This is the moving iron of a small 24 V pilot valve: a spring holds it on the inlet seat, and a coil pulls it back onto a fixed steel core, where it shuts the vent. Inlet crest and core face are 8.4 mm apart on one axis, and the stroke is 0.25 mm. Each end carries a rubber pad 1.3 mm across and 0.8 mm thick; the inlet crest sinks 0.05 mm into the front one, and the rear one meets a crest round the vent, 0.03 mm proud of the core face. The rear runs in a non-magnetic tube of 3.3 mm bore that starts 2.35 mm behind the inlet crest; the front moves in a 4.4 mm room. There the closing spring, 3.8 mm outside and of 0.22 mm wire, pushes forward with 0.24 N, and a 45 degree hand ramp pushes back on the front edge, 1.95 mm above the axis. The coil pulls with an estimated 0.6 N, in dry air at 5 to 50 °C; 60,000 a year.

The length follows from the gap: 8.4 + 0.05 - 0.25 = 8.2 mm. Any error in it goes straight into a 0.25 mm stroke, so the part is turned from bar.

It must carry magnetic flux and slide in air without rusting. Stainless 430 does both without plating.

The shank is 3.2 mm thick. With a 15 µm PTFE coat it clears the tube by 0.035 mm a side, close enough to keep the magnetic gap small. It also passes through the spring, which is 3.36 mm inside. The coat lets it slide dry, and keeps its steel 0.015 mm off the core, so that leftover magnetism does not hold it there against the weak spring. It also takes that 0.015 mm off the stroke, which leaves 0.235 mm. The inlet then opens by 0.235 - 0.05 = 0.185 mm; its 0.4 mm bore needs a quarter of its width, 0.1 mm, to flow freely.

At the front a rim 3.9 mm across and 0.5 mm thick carries the spring and offers its edge to the hand ramp. It clears the room by over 0.2 mm a side.

A blind bore in each end, 1.3 mm across and 0.8 mm deep, takes the rubber pad flush, so the coated steel face and not the rubber sets the stop at the core. The vent crest still sinks 0.03 - 0.015 = 0.015 mm into the rear pad.

The part in CadQuery (millimetres):

```python
"""Plunger. Its PTFE coat runs in the guide tube and keeps it 0.015 off the core.

z = 0 is its front face, which at rest lies 0.05 in front of the inlet crest; z runs toward the core.
"""

import cadquery as cq

PLUNGER_X = 10.1
PLUNGER_L = 8.2
PLUNGER_D = 3.2
RIM_D = 3.9
SEAL_D = 1.3
SEAL_T = 0.8
SPRING_X = PLUNGER_X + 0.5

rim = SPRING_X - PLUNGER_X
plunger = (
    cq.Workplane("XY")
    .circle(PLUNGER_D / 2)
    .extrude(PLUNGER_L)
    .union(cq.Workplane("XY").circle(RIM_D / 2).extrude(rim))
)
for floor in (0, PLUNGER_L - SEAL_T):
    plunger = plunger.cut(
        cq.Workplane("XY", origin=(0, 0, floor)).circle(SEAL_D / 2).extrude(SEAL_T)
    )

result = plunger
```
